An electric gripper has to hang 10 mm below the 8 mm adapter plate at a robot arm's tip, and this piece fills the gap. The gripper's flange is 80 mm square and 22 mm thick. Its four M5 x 40 screws, in a 66 mm square about the centre, come up from below and thread into the plate. The gripper weighs about 1.2 kg and holds parts of up to 1.5 kg. Weight at this place comes off the arm's payload. The robot works indoors in a dry shop, and 150 pieces are needed a year.

The piece is only ever squeezed, so a light plastic will do. Cut from 10 mm acetal sheet it weighs about 100 g, roughly half of the same block in aluminium, and the sheet's own faces serve as they are.

It is an 84 mm square with 4 mm corner radii, so the gripper's flange bears on it over its whole face and the spacer shows 2 mm all round. Four 5.5 mm holes pass the M5 screws.

The screw heads press on the gripper's flange and not on the acetal, which spreads the clamping force and keeps creep low. The stack also uses the screw exactly: 22 mm of flange and 10 mm of spacer leave 8 mm of thread, the full thickness of the plate.

The part in FreeCAD (millimetres):

```python
"""Gripper spacer."""

import FreeCAD as App
import Part
from FreeCAD import Vector

CLEAR = {3: 3.4, 4: 4.5, 5: 5.5, 6: 6.6, 8: 9.0, 10: 11.0}
SPACER_T = 10
GRIPPER_W = 80
GRIPPER_BOLTS = 66


def corners(length, width):
    return [(x * length / 2, y * width / 2) for x in (-1, 1) for y in (-1, 1)]


def pad(length, width, radius, height):
    """A plate with round corners, centred on the origin."""
    box = Part.makeBox(length, width, height, Vector(-length / 2, -width / 2, 0))
    upright = [e for e in box.Edges
               if abs(e.Vertexes[0].Z - e.Vertexes[1].Z) > height / 2]
    return box.makeFillet(radius, upright)


def drill(shape, points, diameter, depth):
    """Holes that run up from the XY plane."""
    holes = [Part.makeCylinder(diameter / 2, depth, Vector(x, y, 0)) for x, y in points]
    return shape.cut(holes)


spacer = pad(GRIPPER_W + 4, GRIPPER_W + 4, 4, SPACER_T)
spacer = drill(spacer, corners(GRIPPER_BOLTS, GRIPPER_BOLTS), CLEAR[5], SPACER_T)

result = spacer
Part.show(result)
```
